Design the far front wheel of a tracked pool cleaner: it takes its drive from a gear and passes it both to a rubber track and to a steel dog on the axle shaft. The track needs an 88 mm rim and 40 teeth of module 2, the same teeth mesh over a 10.5 mm face with a 30-tooth gear 70 mm away, and the track pulls with 100 N; with the inner end of the teeth as zero, the teeth may run out to 14 mm, the plain rim inward to −14 mm, and a bush of 20 mm outside diameter fills the hub. The dog, an arm 36 degrees wide and 21 mm in radius, lies from 6.3 to 12.9 mm outward and takes up to 5.7 N m at stall; expect 38 rpm in chlorinated water and 50,000 wheels a year.

Chlorinated water and modest loads suit polypropylene, and teeth, rim and hub come out of one mould. At stall the gear puts about 5.7 N m / 40 mm = 142 N on a tooth; over 10.5 mm of face that is roughly 17 MPa by the Lewis formula. Generous root radii of 0.76 mm help there.

The toothed drum keeps 2.5 mm of wall under the tooth roots. A web just inside the dog joins it to the hub, and six ribs behind the web carry the track's pull, which lies off the web's plane.

Two lugs on the web embrace the dog's arm with 0.3 degrees on each side, so drive is taken up at once in both directions. Each lug is 4 mm thick, about 8.7 mm wide and 6 mm high. At a radius of 19 mm the 5.7 N m becomes 300 N, which bends a lug with about 18 MPa.

CAD program (CadQuery, mm):

```python
"""Front wheel."""

import math
import cadquery as cq

WALL = 2.5
SEAT_DRAFT = 0.55
TOOTH_DRAFT = 0.7
DRUM_DRAFT = 0.8
MODULE = 2
BACKLASH = 0.3
TOOTH_ROOT = 0.38  # radius at the teeth's roots, in modules, as in ISO 53
FRONT_TEETH = 40
FRONT_R = 1.1 * FRONT_TEETH
RIM_Y = 102
TEETH_Y = 116
CAP_Y = 130
BUSH = 20
WHEEL_WEB_Y = 122
STUB_SEAT = 103


def slope(degrees):
    return math.tan(math.radians(degrees))


def polar(radius, degrees):
    return radius * math.cos(math.radians(degrees)), radius * math.sin(math.radians(degrees))


DOG_ANGLE = 36
LUG_ANGLE = 27
DOG_R = 21


def post(d, z0, z1, draft=SEAT_DRAFT):
    """A round boss or core, d across at z0 and tapering toward z1."""
    height = abs(z1 - z0)
    cone = cq.Solid.makeCone(d / 2, d / 2 - height * slope(draft), height, cq.Vector(0, 0, z0), cq.Vector(0, 0, z1 - z0))
    return cq.Workplane(obj=cone)


def sector(r0, r1, a0, a1, z):
    middle = (a0 + a1) / 2
    return (
        cq.Workplane("XY", origin=(0, 0, z))
        .moveTo(*polar(r0, a0))
        .lineTo(*polar(r1, a0))
        .threePointArc(polar(r1, middle), polar(r1, a1))
        .lineTo(*polar(r0, a1))
        .threePointArc(polar(r0, middle), polar(r0, a0))
        .close()
    )


def toothed(module, teeth, thinner=0.0):
    """Involute teeth of 20 degrees with rounded roots, the first on +x."""
    pitch = module * teeth / 2
    base, tip, root = pitch * math.cos(math.radians(20)), pitch + module - thinner, pitch - 1.25 * module - thinner

    def involute(r):
        return math.sqrt((r / base) ** 2 - 1) - math.acos(base / r)

    def half(r):
        return math.degrees((math.pi * module / 2 - BACKLASH / 2 - 2 * thinner) / (2 * pitch) + involute(pitch) - involute(max(r, base)))

    step = 360 / teeth
    profile = cq.Workplane("XY").moveTo(*polar(tip, -half(tip)))
    for k in range(teeth):
        down, up = ([polar(r, a + way * half(r)) for r in (root, pitch, tip)] for a, way in ((k * step, 1), ((k + 1) * step, -1)))
        profile = (
            profile.lineTo(*down[2])
            .threePointArc(down[1], down[0])
            .lineTo(*up[0])
            .threePointArc(up[1], up[2])
        )
    face = cq.Face.makeFromWires(profile.close().val())
    roots = [v for v in face.Vertices() if v.Center().Length < pitch]
    return face.fillet2D(TOOTH_ROOT * module, roots).outerWire()


def drum(teeth):
    """Inside radius of a wheel's toothed drum."""
    return MODULE * (teeth / 2 - 1.25) - WALL


radius = FRONT_R
teeth = FRONT_TEETH

back, front, web, hub_end = RIM_Y - TEETH_Y, CAP_Y - TEETH_Y, WHEEL_WEB_Y - TEETH_Y, STUB_SEAT + 2.3 - TEETH_Y
inner, hub = drum(teeth), BUSH / 2 + 2.3

# toothed drum
sections = [
    toothed(MODULE, teeth),
    toothed(MODULE, teeth, front * slope(TOOTH_DRAFT)).moved(cq.Location((0, 0, front))),
]
part = cq.Workplane(obj=cq.Solid.makeLoft(sections, True)).cut(post(2 * inner, front, web, DRUM_DRAFT))

# rim
rim = (
    cq.Workplane("XZ")
    .polyline([
        (inner - 0.3, 0),
        (radius - 0.2, 0),
        (radius, back),
        (radius - WALL + 0.3, back),
        (radius - WALL - 0.1, -WALL),
        (inner - 0.3, -WALL),
    ])
    .close()
    .revolve(360, (0, 0, 0), (0, 1, 0))
    .faces(">Z")
    .edges(cq.selectors.RadiusNthSelector(-1))
    .fillet(0.8)
)
part = part.union(rim).cut(post(2 * inner, -WALL, web - WALL, 1))

# hub and ribs
part = part.union(post(2 * hub + 0.4, web - WALL, hub_end, 0.6))
ribs = (
    cq.Workplane("XY", origin=(0, 0, web - WALL))
    .polarArray((hub + inner) / 2, 30, 360, 6)
    .rect(inner - hub + 2, 1.6)
    .extrude(-WALL + 0.5 - (web - WALL), taper=0.6)
)
part = part.union(ribs)

# lugs
lug = sector(DOG_R - 4, DOG_R, DOG_ANGLE / 2 + 0.3, DOG_ANGLE / 2 + LUG_ANGLE - 0.3, web).extrude(6, taper=0.6)
part = part.union(lug).union(lug.mirror("XZ"))

result = part.cut(post(BUSH, hub_end, web, SEAT_DRAFT))
```
